A thin ABS cover is held down to a 4 mm base plate by pillars out of sight inside it, and 600 of this pillar are needed a year. At the pillar's axis the cover's underside is 77.9 mm above the plate's top and rises at 3° toward one end of the machine; a 4.2 × 16 tapping screw comes up through the plate on that axis. From 4.3 mm off the axis, square to the slope and toward the cover's nearer side wall, the underside rounds down into that wall at a radius of 9.5 mm. If someone lifts the machine by the cover, about 17 N pulls on each pillar.

The pillar has to join the cover without a mark on its outside, so it is cemented, and ABS on ABS makes the best joint. Round 14 mm bar has an end of 154 mm², which leaves enough cement face after the bevels below.

The bar is sawn square at the foot and at 3° at the top, 77.9 long on its axis, to meet the sloping cover. A plain sawn face doesn't seat: its edge reaches 2.7 mm into the cover's rounding, which has come down 0.4 mm there. So the top has a bevel on each of the two flanks that face the cover's side walls, 3 mm wide and 0.5 mm deep at the edge. With both bevels one pillar still serves either side of the machine, and the 106 mm² of face that remains carries the 17 N at only 0.16 MPa. The slope means that the pillar has to be turned the right way when it is cemented.

The screw passes 4 mm of plate and enters by 12. A 3.3 mm pilot hole, 16 deep, lets it cut its own thread and leaves room for its tip. More than 5 mm of plastic remains round the hole, so it shouldn't split.

The part in build123d (millimetres):

```python
"""Short hip post."""

import math
from build123d import *

LOW = (Align.CENTER, Align.CENTER, Align.MIN)


def sin(a):
    return math.sin(math.radians(a))


def cos(a):
    return math.cos(math.radians(a))


def tan(a):
    return math.tan(math.radians(a))


FOOT_H = 6
PLATE_T = 4  # chassis plates and motor plate
DECK = FOOT_H + PLATE_T
WALL = 2.5
TOP_Z = 88
HIP_HOUSING_X = (245, 460)
CREST_SLOPE = 3
POST_D = 14
POST_PILOT = 3.3
POST_DEPTH = 16
BEVEL_W, BEVEL_D = 3, 0.5  # clear the rounding between the housing's roof and its side wall
HIP_POSTS = (290, 420)


def rounded_outline(corners):
    """A closed outline from (x, y) or (x, y, radius) corners."""
    with BuildSketch() as outline:
        add(Face(Wire.make_polygon([c[:2] for c in corners])))
        for x, y, r in (c for c in corners if len(c) == 3):
            fillet(outline.vertices().sort_by_distance((x, y, 0))[0], r)
    return outline.sketch


def turned(profile):
    """Revolves (radius, z) corners about Z."""
    with BuildPart() as part:
        with BuildSketch(Plane.XZ):
            add(rounded_outline(profile))
        revolve(axis=Axis.Z)
    return part.part


def crest_z(x):
    return TOP_Z + (x - HIP_HOUSING_X[0]) * tan(CREST_SLOPE)


def post_height(x):
    return (TOP_Z if x < 0 else crest_z(x)) - WALL - DECK


x = HIP_POSTS[0]

# Cemented under a housing's roof, and screwed from below
slope = CREST_SLOPE if x > 0 else 0
with BuildPart() as part:
    Cylinder(POST_D / 2, post_height(x) + 2, align=LOW)
    split(bisect_by=Plane((0, 0, post_height(x)), z_dir=(-sin(slope), 0, cos(slope))), keep=Keep.BOTTOM)
    # A bevel on both flanks, so that the post fits either side; the cutter runs on past the top and the edge
    with BuildSketch(Plane((0, 0, post_height(x)), x_dir=(0, 1, 0), z_dir=(cos(slope), 0, sin(slope)))):
        start, end = POST_D / 2 - 2 * BEVEL_W, POST_D / 2 + BEVEL_W
        Polygon((start, BEVEL_D), (end, -2 * BEVEL_D), (end, BEVEL_D), align=None)
        mirror(about=Plane.YZ)
    extrude(amount=POST_D, both=True, mode=Mode.SUBTRACT)
    add(turned([(0, 0), (POST_PILOT / 2, 0), (POST_PILOT / 2, POST_DEPTH), (0, POST_DEPTH + 1)]), mode=Mode.SUBTRACT)

result = part.part
```
